A torque sensor's hub twists slightly against its rim under load, and the ring-shaped room between them needs a lid that keeps dirt and fingers off the board without carrying any of that torque. Measured down from the rim's face, on which the next link bears, there is a ledge at 0.95 mm between 45.5 and 47 mm diameter, and screw heads on the board reach up to 1.2 mm; the hub is 29 mm across and rises level with the face, and two sockets, 2.9 mm radially by 6 mm across, stand through the lid at radius 18.4 mm, at 45° and 225°. It is used indoors, 1,500 a year.

A flat ring is enough, because the ledge already holds it above the screw heads. It is cut by laser from 0.8 mm 5052 sheet, which needs no tool at this volume, then tumbled and anodised. On the 0.95 mm ledge its top lies 0.15 mm below the rim's face, so the link can't press on it.

The cover is bonded to the rim only. Its 46.75 mm outside leaves about 0.6 mm of ledge all round for the adhesive. At the hub the bore is 29.5 mm, a gap of 0.25 mm, so the hub twists freely and no torque bypasses the sensor. The two socket openings have the same 0.25 mm all round.

CAD program (build123d, mm):

```python
"""Sensor cover. Bonded to the rim only, so that it carries none of the torque.
z = 0 is its underside, on the ledge 0.95 below the rim's face; z points up, out of the sensor."""

from math import cos, radians, sin
from build123d import *

EDGE = 0.2
SENSOR_HUB_D = 29
LEDGE_D = 47
COVER_T = 0.8
COVER_GAP = 0.25
SENSOR_SOCKETS, SENSOR_SOCKET_R = (45, 225), 18.4
TOP_SOCKET = (2.9, 6, 4.25)  # JST SH, top entry


def polar(radius, angle, side=0):
    """The point so far out at that angle, and so far to its left."""
    a = radians(angle)
    return radius * cos(a) - side * sin(a), radius * sin(a) + side * cos(a)


def circle_of(radius, angles, z=0):
    return Locations(*[Location((*polar(radius, a), z), (0, 0, a)) for a in angles])


with BuildPart() as cover:
    with BuildSketch():
        Circle(LEDGE_D / 2 - COVER_GAP / 2)
        Circle(SENSOR_HUB_D / 2 + COVER_GAP, mode=Mode.SUBTRACT)
        with circle_of(SENSOR_SOCKET_R, SENSOR_SOCKETS):
            RectangleRounded(TOP_SOCKET[0] + 2 * COVER_GAP, TOP_SOCKET[1] + 2 * COVER_GAP, EDGE, mode=Mode.SUBTRACT)
    extrude(amount=COVER_T)

result = cover.part
```
